A vehicle's wheel arm swings 20° on a fixed steel pin of 7.92 mm diameter, between two frame plates 26 mm apart, in grit and without regular greasing. The part wanted here is the arm's bearing: it also joins the arm's two 3 mm cheeks, which have 12 mm holes and must stand 13 mm apart, centred between the frame plates. At full wheel lift it carries 910 N across the pin; 2,400 are needed a year.

Phosphor bronze lets one turned piece be both bush and spacer. It runs on steel under slow swinging, and it is strong enough to take the cheeks as press fits.

The middle is 15 mm across and 13 mm long, and its shoulders set the cheeks' spacing. The seats either side are 12.05 mm, pressed into the 12 mm holes. The bore is 8 mm. The press closes it slightly, so part of the 0.08 mm play on the pin is there to be used up.

The seats run on past the cheeks to a length of 25.7 mm. The hub's ends, not the cheeks, then meet the frame plates, with 0.3 mm of float. The full length also carries load: 910 / (8 x 25.7) = 4.4 MPa. Bore and both seats are turned in one chucking, so they share an axis.

The model, in build123d:

```python
"""Pivot hub."""

from build123d import *

LEAD = 0.5
ARM_GAP = 13
FRAME_GAP = 26
PIN_D = 8
HUB_D = 15
HUB_SEAT = 12
HUB_PRESS = 0.05
UP = (Align.CENTER, Align.CENTER, Align.MIN)


def shape(points):
    """A closed outline, face up whichever way round its points run."""
    area = sum(a[0] * b[1] - a[1] * b[0] for a, b in zip(points, points[1:] + points[:1]))
    return Polygon(*(points if area > 0 else points[::-1]), align=None)


def plate(points):
    with BuildSketch() as outline:
        shape(points)
    return outline.sketch


def turned(*steps):
    """Revolves a stack of (diameter, from z, to z)."""
    points = [(d / 2, z) for d, *ends in steps for z in ends]
    revolve(Plane.XZ * plate([(0, points[0][1]), *points, (0, points[-1][1])]), Axis.Z)


def bore(d, z0, z1):
    with Locations((0, 0, min(z0, z1))):
        Cylinder(d / 2, abs(z1 - z0), align=UP, mode=Mode.SUBTRACT)


def rims(part, *places):
    """The circular edges about z at (diameter, z)."""
    return [e for e in part.edges().filter_by(GeomType.CIRCLE) for d, z in places
            if abs(e.radius - d / 2) < 0.004 and (e.arc_center - Vector(0, 0, z)).length < 0.004]


# Bronze bush that spaces the two cheeks
half, seat = FRAME_GAP / 2 - 0.15, HUB_SEAT + HUB_PRESS
with BuildPart() as hub:
    turned((seat, -half, -ARM_GAP / 2), (HUB_D, -ARM_GAP / 2, ARM_GAP / 2), (seat, ARM_GAP / 2, half))
    bore(PIN_D, -half, half)
    chamfer(rims(hub, (seat, -half), (seat, half)), LEAD)

result = hub.part
```
